- A handle for rolling a loaded unit on castors in and out of a machine. One person pushes with up to 300 N, level and square to the handle's length.
- It is used in two places: standing on top of a tray cabinet, and hanging under the frame of a feeder cart.
- Both offer flat steel, 3 mm thick, with two 9 mm holes 295 mm apart. M8 x 16 screws come through from the far side.
- Measured from that steel, the grip's middle should lie 60 mm away, with at least 45 mm free for the fingers.
- Up to 80 mm of height is available.
- It is held by bare or gloved hands many times a day and wiped with cleaning agents.
- Yearly need: 600.

A round bar bent into a bow gives grip and feet in one piece, without welds. Stainless 304, polished as bright as chrome, has no coating that hands and cleaners could wear off.

The bar is 19.05 mm thick, a size that a hand closes round. That leaves 60 - 9.5 = 50.5 mm for the fingers. Strength doesn't decide it: even if the grip were only supported at its ends, 300 x 295/4/679 = 33 MPa.

The bends have a radius of 40 at the bar's middle, so 60 - 40 = 20 mm of each leg stay straight. They have room for the M8 thread, whose hole is 16.7 deep; the screw uses 13 of it. Solid feet would give the screws nothing to hold, and the handle couldn't be fixed at all. Each foot therefore has a hole in its middle, drilled 6.8 wide and 16.7 deep, and tapped M8 for at least 13. The program draws it 8 wide, the thread's outside diameter.

Each foot takes 300 x 60/2 = 9 N m. It rocks on its edge, 9.5 from the screw, and pulls the screw with 950 N, about 26 MPa in an M8. The full bar diameter is therefore kept right down to the foot.

CAD program (build123d, mm):

```python
"""Push handle."""

from build123d import *

GRIP_W = 295
GRIP_H = 60
GRIP_D = 19.05
GRIP_R = 40
FOOT_THREAD = (8, 16.71)  # M8, and the depth of its hole
CUT = Mode.SUBTRACT


def screw_holes(piece):
    """Cuts the holes that HOLES lists for this piece."""
    for kind in ("counterbore", "clear", "tapped"):
        if tools := [Solid.make_cylinder(d / 2, depth, Plane(mouth, z_dir=way)) for what, d, depth, mouth, way in HOLES[piece] if what == kind]:
            add(tools, mode=CUT)


piece = "Push handle"
centres = GRIP_W
high = GRIP_H
d = GRIP_D
radius = GRIP_R
HOLES = {piece: [("tapped", *FOOT_THREAD, (side * centres / 2, 0, 0), (0, 0, 1)) for side in (-1, 1)]}  # drawn at the thread's outside diameter; drill 6.8

with BuildPart() as bow:
    with BuildLine() as path:
        FilletPolyline(*[(side * centres / 2, 0, z) for side, z in ((-1, 0), (-1, high), (1, high), (1, 0))], radius=radius or d)
    with BuildSketch(Plane((-centres / 2, 0, 0))) as section:
        Circle(d / 2)
    sweep(section.sketch, path.line)
    screw_holes(piece)

result = bow.part
```
